- Job: close one side of a robot's lower chassis, and come off so that, on two of the three sides, an 18.5 kg battery can be drawn out over the floor. Nothing may stay standing in the opening.
- Datum: the chassis's vertical axis and the ground.
- The opening is 292.6 mm wide. The floor's top is at 134 mm, and another panel begins at 255.5 mm.
- The outer face must lie at 295 mm, flush with the walls beside it.
- Inside, a battery tray reaches out to 267 mm. It ends there in a lip 16 mm high, and the battery must be lifted 13 mm to pass over it.
- The 4 mm floor has three 4.5 mm holes, 279 mm from the axis and 125 mm apart, reached from below.
- A guide strip for the cover is welded behind the top edge, and stands 10 mm above it, behind the other panel.
- It sees knocks from feet and trolleys, but no steady load.
- 30 a year.

One fold does the whole job: an upright face and a foot that lies on the floor. I use 3 mm 5052 aluminium, laser-cut and bent to a 4 mm inside radius. It takes both the fold and the guide strip's weld.

The face is 291.6 mm wide, which leaves 0.5 mm at each side, and 121 mm high. The foot runs 25 mm inward from the outer face and ends at 270 mm, so it clears the battery tray by 3 mm.

The screws come up through the floor, where a fitter can reach them with the battery in place. They need threads in the foot, so three 5.4 mm holes take M4 clinch nuts over the floor's holes. The panel above comes off first, because the guide strip reaches up behind it. Then, with the screws out, foot and face come away together and leave the floor bare.

CAD program (build123d, mm):

```python
"""Tub door. A plain face of the tub, screwed down through the floor; with it and the door over it off, a battery is lifted over its tray's lip and drawn out."""

from math import radians, tan
from build123d import *

LEAD = 0.5  # lead-in chamfer on shaft ends, spigots and seats
CLINCH = {3: (4.2, 6.3, 1.5), 4: (5.4, 7.9, 2), 5: (6.4, 8.7, 2)}  # self-clinching nut: hole, body, height
LEG_Z = 255
APOTHEM, SKIN, FLOOR_T = 295, 3, 4
TUB_Z = 130
DOOR_JAMB = 24
DOOR_GAP = 0.5
SILL, SILL_SCREWS = 25, [(APOTHEM - 16, y) for y in (-125, 0, 125)]
FLOOR_Z = TUB_Z + FLOOR_T


def level(z, way=1):
    """The face at height z, looking up or down; x and y keep their meaning when it looks up."""
    return Plane((0, 0, z), (1, 0, 0), (0, 0, way))


def anticlockwise(corners):
    area = sum(a[0] * b[1] - a[1] * b[0] for a, b in zip(corners, [*corners[1:], corners[0]]))
    return list(corners if area > 0 else corners[::-1])


def outline(*corners):
    """A flat outline; a third number rounds that corner."""
    with BuildSketch() as s:
        Polygon(*[c[:2] for c in anticlockwise(corners)], align=None)
        for x, y, *radius in corners:
            if any(radius):
                fillet(s.vertices().sort_by_distance((x, y, 0))[0], radius[0])
    return s.sketch


def folded(path, t, r=None):
    """The section of folded sheet that lies to the left of the path, with inner bend radius r."""
    r, points = r or t, [Vector(p) for p in path]
    left = [Vector(a.Y - b.Y, b.X - a.X).normalized() for a, b in zip(points, points[1:])]
    this, other = [], []
    for k, p in enumerate(points):
        a, b = left[max(k - 1, 0)], left[min(k, len(left) - 1)]
        q, turn = p + (a + b) * (t / (1 + a.dot(b))), a.cross(b).Z
        radii = (0, 0) if abs(turn) < 1e-6 else (r + t, r) if turn > 0 else (r, r + t)
        this.append((p.X, p.Y, radii[0]))
        other.append((q.X, q.Y, radii[1]))
    return outline(*this, *other[::-1])


def half_section(*corners, lead=LEAD):
    """The (r, z) section of a turned piece, with a lead-in on every square outside corner."""
    points, broken = [Vector(c) for c in anticlockwise(corners)], []
    for a, p, b in zip([points[-1], *points], points, [*points[1:], points[0]]):
        u, v = p - a, b - p
        size = min(lead, 0.4 * u.length, 0.4 * v.length)
        square = size >= 0.3 and p.X > 0 and u.normalized().cross(v.normalized()).Z > 0.99
        broken += [p - u.normalized() * size, p + v.normalized() * size] if square else [p]
    return Plane.XZ * outline(*[(p.X, p.Y) for p in broken])


def stepped(start, outside, bore=0, lead=LEAD):
    """The section of a stepped shaft or sleeve; outside and bore list (diameter, where it ends)."""
    def side(steps):
        begins = [start, *(end for _, end in steps)]
        return [p for (d, end), begin in zip(steps, begins) for p in ((d / 2, begin), (d / 2, end))]
    return half_section(*side(outside), *side(bore if isinstance(bore, list) else [(bore, outside[-1][1])])[::-1], lead=lead)


def sink(face, points, section):
    """Cuts a round section into the face at each point."""
    tool = Solid.revolve(section.face(), 360, Axis.Z)
    with Locations(*[face.location * Pos(x, y) for x, y in points]):
        add(tool, mode=Mode.SUBTRACT)


def drill(face, points, d, depth):
    sink(face, points, stepped(-depth, [(d, 0)], lead=0))


DOOR_HALF = APOTHEM * tan(radians(30)) - DOOR_JAMB - DOOR_GAP

with BuildPart() as p:
    extrude(Plane.XZ * folded([(APOTHEM - SILL, FLOOR_Z), (APOTHEM, FLOOR_Z), (APOTHEM, LEG_Z)], SKIN, SKIN + 1), DOOR_HALF, both=True)
    drill(level(FLOOR_Z + SKIN), SILL_SCREWS, CLINCH[4][0], SKIN)

result = p.part
```
